We need 100,000 covers a year to close the underside of a small servo and clamp its lead. Heights are from the servo's floor and y from its middle: the cover meets the body at 3.5, where the outline is 40.2×19.7 mm and the body's opening 38.4×17.9, its corners filled by screw bosses of 2 mm radius, and takes four 2 mm screws from below at ±7.65, ±17.9, whose 3.5×1.3 heads may not stand below the floor. Inside, it clears a 17.1 mm motor ending at 3.4 (y −10.2) with a 4.7 mm boss down to 1.4, and a 15.4 mm wide board with its underside at 2.3, which runs from y −17.6 to 14.8 and is cut back 3.05 mm round the screws at the motor's end, and at the +y end it squeezes a rubber grommet, neck 5.8×2.6 and inner flange 7.8 wide, centred at 2.5 with the wall's inside at y 19.1. The body's own notch closes over the neck at 3.65.

The cover is a shallow tray moulded in PBT-GF30, with a floor 1.0 mm thick. That leaves 1.3 mm under the board and 0.4 mm under the motor's boss.

The screw heads seat at 1.4, so they end 0.1 mm above the floor. The corners round them are cut away up to that height, and bosses inside carry the clamp load to the joint. A lip 0.4 mm high locates the cover in the body's opening with 0.06 mm of play. It is left out round the screws, beside the motor and in the middle of both ends, one of which holds the grommet.

The motor is wider than the hollow between the side walls, so the rim dips 0.35 mm beneath it. At the lead end a notch 5.5 mm wide is narrower than the grommet's neck, and grips it when the screws are driven. A pocket behind it takes the inner flange. The outer walls taper by 4°, which also helps the cover out of its mould. The hollow shrinks onto the core and would drag on it if its walls were straight, so they lean by 0.6°, as do those of the grommet's pocket and of the recesses for the screw heads. That takes under 0.03 mm a side, where the board and the screw heads have at least 0.15 mm.

CAD program (CadQuery, mm):

```python
"""Bottom cover."""

import math
import cadquery as cq

CASE_L = 40.7
CASE_W = 20.2
CORNER_R = 1.0
DRAFT = 0.6
LOWER_SEAM, UPPER_SEAM = 3.5, 25.2
SEAM_GAP = 0.1  # chamfer round the rim, at the joint with the body
LIP_PLAY = 0.06
DECK_Z, DECK_T = 23.0, 1.6
DECK_UNDER = DECK_Z - DECK_T
BAY_WALL = 1.17  # at the lower seam, measured from the case's full size
COVER_TAPER, COVER_EDGE_R = 4, 0.5
CORNER_RELIEF_R = 1.9  # the screw heads lie in open corners
FLOOR_T, COVER_LIP_T, COVER_LIP_H = 1.0, 0.8, 0.4
COVER_BOSS_R, LIP_GAP_W, COVER_PLAY = 2.8, 8, 0.25  # the lip is left out beside the motor and the grommet
SCREW_X = 7.65
SCREW_Y = 17.9
SCREW_SEAT_Z = 1.4
SCREW_CLEAR_D = 2.2
SCREW_BOSS_R = 2.0
CORNERS = [(sx * SCREW_X, sy * SCREW_Y) for sx in (-1, 1) for sy in (-1, 1)]
PIN_CENTRES, OUTPUT_CENTRES = 9.3, 11.25
OUTPUT_Y = CASE_L / 2 - 10
CENTRE_Y = OUTPUT_Y - OUTPUT_CENTRES
MOTOR_Y = CENTRE_Y - PIN_CENTRES
MOTOR_D = 17.1
MOTOR_L = 18
LEAD_Z = 2.5
GROMMET_Y = 19.1  # inside of the end wall
NOTCH_W = 5.5
NOTCH_H = 2.3
INNER_FLANGE_W = 7.8


def level(z, x=0, y=0):
    return cq.Workplane("XY", origin=(x, y, z))


def rounded(width, length, radius):
    return cq.Sketch().rect(width, length).vertices().fillet(radius)


def corners(z, radius, height, taper=0):
    """The case's four corners from height z, as far in as radius round the screws."""
    return (
        level(z, SCREW_X + radius, SCREW_Y + radius)
        .placeSketch(rounded(4 * radius, 4 * radius, radius))
        .extrude(height, taper=taper)
        .mirror("YZ", union=True)
        .mirror("XZ", union=True)
    )


LOWER_INSET = (UPPER_SEAM - LOWER_SEAM) * math.tan(math.radians(DRAFT))
COVER_ROOM_INSET = BAY_WALL + LIP_PLAY + COVER_LIP_T
ROOM_W, ROOM_L = CASE_W - 2 * COVER_ROOM_INSET, CASE_L - 2 * COVER_ROOM_INSET
LIP_W, LIP_L = ROOM_W + 2 * COVER_LIP_T, ROOM_L + 2 * COVER_LIP_T

cover = (
    level(LOWER_SEAM)
    .placeSketch(rounded(CASE_W - 2 * LOWER_INSET, CASE_L - 2 * LOWER_INSET, CORNER_R - LOWER_INSET))
    .extrude(-LOWER_SEAM, taper=COVER_TAPER)
)
cover = cover.faces("<Z").edges().fillet(COVER_EDGE_R)
cover = cover.faces(">Z").edges().chamfer(SEAM_GAP)

# open corners and holes for the screws
cover = cover.cut(corners(0, CORNER_RELIEF_R, SCREW_SEAT_Z, DRAFT))
cover = cover.cut(level(0).pushPoints(CORNERS).circle(SCREW_CLEAR_D / 2).extrude(LOWER_SEAM))

# lip, hollow and room for the motor's end
lip = (
    level(LOWER_SEAM)
    .rect(LIP_W, LIP_L)
    .rect(ROOM_W, ROOM_L)
    .extrude(COVER_LIP_H)
    .cut(corners(LOWER_SEAM, SCREW_BOSS_R + 0.1, COVER_LIP_H))
    .cut(level(LOWER_SEAM, y=MOTOR_Y).rect(CASE_W, LIP_GAP_W).extrude(COVER_LIP_H))
    .cut(level(LOWER_SEAM).rect(LIP_GAP_W, CASE_L).extrude(COVER_LIP_H))
)
cover = cover.union(lip)
room = (
    level(LOWER_SEAM)
    .rect(ROOM_W, ROOM_L)
    .extrude(FLOOR_T - LOWER_SEAM, taper=DRAFT)  # narrower at the floor, to leave the core
    .cut(corners(LOWER_SEAM, COVER_BOSS_R, FLOOR_T - LOWER_SEAM, -DRAFT))
)
cover = cover.cut(room)
cover = cover.cut(
    level(DECK_UNDER - MOTOR_L - COVER_PLAY, y=MOTOR_Y)
    .circle(MOTOR_D / 2 + COVER_PLAY)
    .extrude(LOWER_SEAM)
)

# pocket and notch for the grommet
cover = cover.cut(
    level(LOWER_SEAM, y=GROMMET_Y - 1)
    .rect(INNER_FLANGE_W + 0.2, 2)
    .extrude(FLOOR_T - LOWER_SEAM, taper=DRAFT)
)
cover = cover.cut(
    level(LEAD_Z - NOTCH_H / 2, y=CASE_L / 2)
    .rect(NOTCH_W, 4)
    .extrude(LOWER_SEAM)
)

result = cover
```
